- Sits between a drone's two battery packs and the metal bar across their tops, and stops them rattling.
- Bar: 36 mm wide, flat, running lengthwise over the gap between the packs. Its underside is 5 mm above them.
- Packs: side by side, 6 mm apart, 280 mm long, with 8 mm corner radii; 5.4 kg each.
- The crew takes the bar off and puts it back, with two thumb screws, at every battery change.
- Rotor vibration, bumps, damp.
- 60 a year.

The gap is 5 mm, so the strip is 8 mm thick and is squeezed by 3 mm when the bar goes down. That keeps both packs pressed even if one stands a little lower, and thumb screws can still close it.

It has the bar's full width, 36 mm. With a 6 mm gap in the middle, 15 mm rests on each pack. The length is 264 mm, 8 mm short of the packs at each end, so the foam ends where their rounded corners begin.

It is a plain rectangle with 2 mm corners, laser-cut from foam sheet, which needs no tool at this volume. Bonded to the bar, it comes off with it and cannot be forgotten at a battery change.

CAD program (build123d, mm):

```python
"""Keeper foam."""

from build123d import *

PACK_Y = (-100, 180)
PACK_CORNER = 8
KEEPER_W = 36
KEEPER_FOAM = 8


def mirrored(half):
    return half + [(-x, y) for x, y in half[::-1]]


def outline(points, radius=0):
    with BuildSketch() as sketch:
        Polygon(*points, align=None)
        if radius:
            fillet(sketch.vertices(), radius)
    face = sketch.face()
    return face if face.normal_at().Z > 0 else -face


with BuildPart() as part:
    extrude(outline(mirrored([(KEEPER_W / 2, PACK_Y[0] + PACK_CORNER), (KEEPER_W / 2, PACK_Y[1] - PACK_CORNER)]), 2), KEEPER_FOAM)

result = part.part
```
